Design the hold-down for two lithium battery boxes that stand side by side in a warehouse robot. Space is short, so it also has to carry four electrical units.

Datum: midway between two M6 tie rods, at the level of a 3 mm rubber layer's top; x forward, y left. The rods come up at x = ±35, y = 0, between the boxes. Each box weighs 7 kg and spans y = 8 to 134, or the mirror of that, and x = -55 to 75. Its terminals, 18 across, stand at x = 63. The units have two 4.5 mm holes each, at (±40, -108), (±29, -54), (±25, -18), and (0, 25) with (0, 119). No screw may point at the cells. Allow for 2 g upward on rough floors. Above the datum there is 80 mm of height, falling to 55 at the rear corners, but only 27 near the front edge. 300 a year.

A strip of 3 mm sheet across both boxes, held by the two rods between them, is enough. At 2 g each box lifts with 137 N at 71 mm from the rods, so 9.8 N m bends the strip. Less the rod holes, 87 x 3 of section sees 75 MPa.

The strip is 100 wide. Its front edge at x = 50 stays 4 mm behind the terminals, and the widest unit still stands on it. Both ends are folded down by 18. They are 270 apart inside, for 268 of boxes, so the boxes cannot slide sideways out from under it.

The units go on M4 studs pressed in from below, in eight 4 mm holes. Their heads end flush with the underside, so nothing points at the cells and a fitter needs only a spanner on top.

It is cut and drilled flat, then takes two plain bends. Zinc plating follows.

The model, in build123d:

```python
"""Battery clamp. Holds both boxes down, and carries fuse, contactor, precharge and bus block on flush studs, so that no screw points at the cells."""

import math
from build123d import *

CLEAR = {3: 3.4, 4: 4.5, 5: 5.5, 6: 6.6, 8: 9, 10: 11}
THICK = 3
BATTERY = (130, 126, 180)
BATTERY_Y = 71
CLAMP_X = -265
CLAMP_W = 100
TIE_RODS = (-230, -300)
FUSE, CONTACTOR, PRECHARGE, BUS_BLOCK = (CLAMP_X, -108, 0, 80), (CLAMP_X, -54, 0, 58), (CLAMP_X, -18, 0, 50), (CLAMP_X, 72, 90, 94)
CLAMP_UNITS = [FUSE, CONTACTOR, PRECHARGE, BUS_BLOCK]


def polar(radius, angle):
    return radius * math.cos(math.radians(angle)), radius * math.sin(math.radians(angle))


def circle_of(diameter, count, start=0):
    return [polar(diameter / 2, start + k * 360 / count) for k in range(count)]


def ears_of(x, y, bearing, pitch):
    return [(x + u, y + v) for u, v in circle_of(pitch, 2, bearing)]


def bores(groups, depth=None):
    """Holes along z: pairs of places and a diameter."""
    tools = [Pos(p) * Cylinder(d / 2, 2 * (depth or 500), mode=Mode.PRIVATE) for places, d in groups for p in places]
    return Compound(tools)


def bent(path, thickness):
    """The section of a bent strip: its underside runs through the path, and each bend has a radius of one thickness."""
    points = [Vector(p) for p in path]
    ways = [(b - a).normalized() for a, b in zip(points, points[1:])]
    normals = [Vector(-w.Y, w.X) for w in ways]
    mitres = [normals[0], *((a + b) / (1 + a.dot(b)) for a, b in zip(normals, normals[1:])), normals[-1]]
    upper = [p + m * thickness for p, m in zip(points, mitres)]
    with BuildSketch() as strip:
        Polygon(*points, *upper[::-1], align=None)
        for k in range(1, len(points) - 1):
            up = ways[k - 1].cross(ways[k]).Z > 0
            for corner, outer in ((points[k], up), (upper[k], not up)):
                fillet(strip.vertices().sort_by_distance(corner)[0], thickness * (2 if outer else 1))
    return strip.sketch


CLAMP_STUDS = [p for unit in CLAMP_UNITS for p in ears_of(*unit)]

half = BATTERY_Y + BATTERY[1] / 2 + 1
with BuildPart() as clamp:
    extrude(Plane.YZ * bent([(-half, -18), (-half, 0), (half, 0), (half, -18)], THICK), CLAMP_W / 2, both=True)
    add(bores([([(x - CLAMP_X, 0) for x in TIE_RODS], CLEAR[6]), ([(x - CLAMP_X, y) for x, y in CLAMP_STUDS], 4)]), mode=Mode.SUBTRACT)

result = clamp.part
```
